This spindle holds a cutter at either end of a right-angle tool holder. Datum: its middle, y along the axis. Sizes in mm.

- Each end: ISO 15488 ER32 collet seat, 38 deep; collet nut with M40 × 1.5 outside thread, 9.5 long, tightened to 130 N m. A gripping collet holds it up to 5.3 off the seat's mouth.
- Drive from a right-hand spiral bevel pinion, its axis at 90° through y = 0, 1:1: module 3, 18 teeth, 20°, 35° spiral, 13.4 face. Its small end is 17.5 from the spindle's axis, its rim 54 across.
- Bearings, bore 45: cones from y = ±48 to ±63, pushed on from the ends, thrust towards the middle.
- Seals for a 45 shaft between y = ±65 and ±72.
- A ring screws onto each end, M45 × 1, from y = ±73.5, and stops on the end face at ±82.5.
- It enters its housing from the +y end, through a 55 bore that narrows to 51 beyond y = 0.
- 70 N m, 6,000 rpm; 2 kN sideways at y = 125; 3 kN thrust.
- Run-out of the seats 0.005; 200 a year.

Run-out of 0.005 mm at both ends asks for one piece, with journals and both collet cones ground on one axis. The gear is cut on it too, so no key weakens the middle. 16MnCr5 gives hard teeth and seats; the threads are left soft.

The gear's 54 mm rim passes the 55 mm bore. Under the pinion the shaft is 31 mm, which leaves 2 mm. A 27 mm neck with a 0.8 mm radius lets a small end mill run out of the tooth gaps. They must be milled on five axes, as a bevel cutter head would strike the shaft. At the neck, 70 N m gives 18 MPa in shear, and the side load's 100 N m gives 52 MPa in bending.

Collars of 50 mm take the bearings' thrust. Journals are 45.01 mm, while seal lands and threads lie just under 45, so the cones slide over them. The collet mouths are sunk to y = ±68, which puts the nuts inside the ends, all but 0.3 mm at most, and the cutters close to the bearings.

The part in FreeCAD (millimetres):

```python
"""Spindle. One piece with its gear, so that both cones and journals are ground on one axis. The brief's y is z here."""

import math
import FreeCAD as App
import Part
from FreeCAD import Vector

EDGE = 0.5  # drawn chamfers
FIT, PRESS = 0.02, 0.01  # seal lands' undersize on the radius; grip of a k5 bearing journal
RELIEF_W, RELIEF_DEEP = 2, 0.3  # width of the outside reliefs; depth of the relief behind the nut's thread
THREAD_RELIEF, THREAD_UNDER = 3, 0.02  # crests lie under size, so that a bearing passes over them
SPINDLE_BEARING = (45, 68, 15, 12, 5.2, 27, 12)  # 32909, C 34 kN; n x dm is 340,000, for a high-speed grease
NOSE_SEAL = (45, 58, 7)
NUT_D = 40
ER_MOUTH, ER_ANGLE, ER_END, ER_DEEP, MOUTH_Y = 32, 8, 23.5, 38, 68
CONE_END_Y = MOUTH_Y - (ER_MOUTH - ER_END) / 2 / math.tan(math.radians(ER_ANGLE))
JOURNAL, BEARING_Y, COLLAR_D, COLLAR_L = SPINDLE_BEARING[0] + PRESS, 48, 50, 3
CUP_Y = BEARING_Y + SPINDLE_BEARING[2]
LAND_D, LAND_END = NOSE_SEAL[0] - 2 * FIT, 72.5  # the cones slide over the seal lands
BODY_D, BODY_Y, MIDDLE_D, MIDDLE_Y = 38, 27, 31, 21  # the middle passes under the pinion
NECK_D, NECK_L, NECK_R = 27, 3, 0.8  # the tooth gaps run out over it
NOSE_Y = 85
NOSE_THREAD = 45
NOSE_RUN_OUT = 0.6
NOSE_LIP = 2.5
SPINDLE_END = NOSE_Y - NOSE_LIP
MODULE, TEETH, PRESSURE, SPIRAL, BACKLASH, CROWN, TIP_RELIEF = 3, 18, 20, 35, 0.06, 0.01, 0.015
ADDENDUM, DEDENDUM = 0.85 * MODULE, 1.1 * MODULE
GEAR_D, GEAR_FRONT, GEAR_BACK = 54, 17.5, 32
CONE_L = MODULE * TEETH / math.sqrt(2)
FACE_W = CONE_L - GEAR_FRONT * math.sqrt(2)


def section(*corners):
    """Part of the half section of a turned piece from (diameter, z) or (diameter, z, chamfer), as points in the XZ plane."""
    points, out = [Vector(c[0] / 2, 0, c[1]) for c in corners], []
    for k, (p, c) in enumerate(zip(points, corners)):
        sides = (points[k - 1], points[(k + 1) % len(points)])
        out += [p + (q - p).normalize() * c[2] for q in sides] if len(c) > 2 else [p]
    return out


def groove(d, z, width, deep):
    """Corners of a groove in diameter d that runs from z to z + width; deep < 0 in a bore."""
    return [(d, z), (d - 2 * deep, z), (d - 2 * deep, z + width), (d, z + width)]


def other_end(corners):
    """The same corners at the -z end, in reverse order."""
    return [(d, -z, *edge) for d, z, *edge in corners[::-1]]


SLOPE = (CONE_L - ADDENDUM) / (CONE_L + ADDENDUM)
BLANK = [(2 * GEAR_FRONT / SLOPE, GEAR_FRONT), (GEAR_D, GEAR_D / 2 * SLOPE), (GEAR_D, MODULE * TEETH - GEAR_D / 2), (2 * (MODULE * TEETH - GEAR_BACK), GEAR_BACK)]


def tooth_gap(hand):
    """One gap: spherical involute flanks on a logarithmic spiral, crowned and relieved at the tip, lofted through level sections."""
    pitch, twist = math.pi / 4, hand * math.tan(math.radians(SPIRAL)) * math.sqrt(2)
    base = math.asin(math.sin(pitch) * math.cos(math.atan(math.tan(math.radians(PRESSURE)) / math.cos(math.radians(SPIRAL)))))
    tip, root = math.atan(ADDENDUM / CONE_L), math.atan(DEDENDUM / CONE_L)

    def involute(cone):
        return math.acos(math.cos(cone) / math.cos(base)) / math.sin(base) - math.acos(math.tan(base) / math.tan(cone))

    def point(z, cone, side):
        along, mean = z / math.cos(cone), CONE_L - FACE_W / 2
        ease = CROWN * (2 * (along - mean) / FACE_W) ** 2 + TIP_RELIEF * max(0, (cone - pitch) / tip) ** 2
        half = side and (math.pi / 2 + BACKLASH / 2 / MODULE) / TEETH + involute(cone) - involute(pitch) + ease / z
        turn = side * half + twist * math.log(along / mean)
        return Vector(z * math.tan(cone) * math.cos(turn), z * math.tan(cone) * math.sin(turn), z)

    heights = (-0.85, -0.5, 0.0, 0.5, 1.1)  # of the addendum

    def spline(flank):
        curve = Part.BSplineCurve()
        curve.interpolate(Points=flank, Parameters=list(heights))
        return curve.toShape()

    wires = []
    for z in range(17, 32, 2):
        left, right = ([point(z, pitch + k * tip, side) for k in heights] for side in (-1, 1))
        wires.append(Part.Wire([
            spline(left),
            Part.makeLine(left[-1], right[-1]),
            spline(right),
            Part.Arc(right[0], point(z, pitch - root, 0), left[0]).toShape(),
        ]))
    return Part.makeLoft(wires, True, False, False, 8)


SPINDLE_COLLAR = [(COLLAR_D, BEARING_Y - COLLAR_L), (COLLAR_D, BEARING_Y), (JOURNAL, BEARING_Y)]
SPINDLE_NOSE = [(JOURNAL, BEARING_Y + RELIEF_W), (JOURNAL, CUP_Y),
                (LAND_D, CUP_Y + 1), *groove(LAND_D, LAND_END, RELIEF_W, NOSE_RUN_OUT)[:3], (NOSE_THREAD - THREAD_UNDER, LAND_END + RELIEF_W),
                (NOSE_THREAD - THREAD_UNDER, SPINDLE_END, EDGE), (NUT_D, SPINDLE_END), *groove(NUT_D, MOUTH_Y + THREAD_RELIEF, -THREAD_RELIEF, -RELIEF_DEEP)[:3],
                (ER_MOUTH, MOUTH_Y), (ER_END, CONE_END_Y), (ER_END, MOUTH_Y - ER_DEEP), (0, MOUTH_Y - ER_DEEP)]
SPINDLE_WAIST = [(BODY_D, COLLAR_L + COLLAR_D - BODY_D - BEARING_Y), (BODY_D, -BODY_Y), (MIDDLE_D, -MIDDLE_Y),
                 (MIDDLE_D, GEAR_FRONT - NECK_L - MIDDLE_D + NECK_D), (NECK_D, GEAR_FRONT - NECK_L), (NECK_D, GEAR_FRONT - NECK_R)]
SPINDLE_HUB = (BLANK[-1][0], BEARING_Y - COLLAR_L - COLLAR_D + BLANK[-1][0])

# straight runs of the half section, joined by arcs
runs = [
    section(*other_end(SPINDLE_NOSE)),
    section(*other_end(SPINDLE_COLLAR), *SPINDLE_WAIST),
    section((NECK_D + 2 * NECK_R, GEAR_FRONT), *BLANK, SPINDLE_HUB, *SPINDLE_COLLAR),
    section(*SPINDLE_NOSE),
]
# round undercuts at the collars, and the fillet of the neck between them
undercuts = [Vector(JOURNAL / 2 - RELIEF_W / 2, 0, s * (BEARING_Y + RELIEF_W / 2)) for s in (-1, 1)]
neck_in = NECK_R * (1 - math.sqrt(0.5))
neck = Vector(NECK_D / 2 + neck_in, 0, GEAR_FRONT - neck_in)

edges = [edge for run in runs for edge in Part.makePolygon(run).Edges]
for before, middle, after in zip(runs, (undercuts[0], neck, undercuts[1]), runs[1:]):
    edges.append(Part.Arc(before[-1], middle, after[0]).toShape())
edges.append(Part.makeLine(runs[-1][-1], runs[0][0]))
half = Part.Face(Part.Wire(Part.sortEdges(edges)[0]))
spindle = half.revolve(Vector(0, 0, 0), Vector(0, 0, 1), 360)

gap = tooth_gap(-1)
gaps = [gap.rotated(Vector(0, 0, 0), Vector(0, 0, 1), 180 / TEETH - 90 + k * 360 / TEETH) for k in range(TEETH)]
spindle = spindle.cut(gaps)

result = spindle
Part.show(result)
```
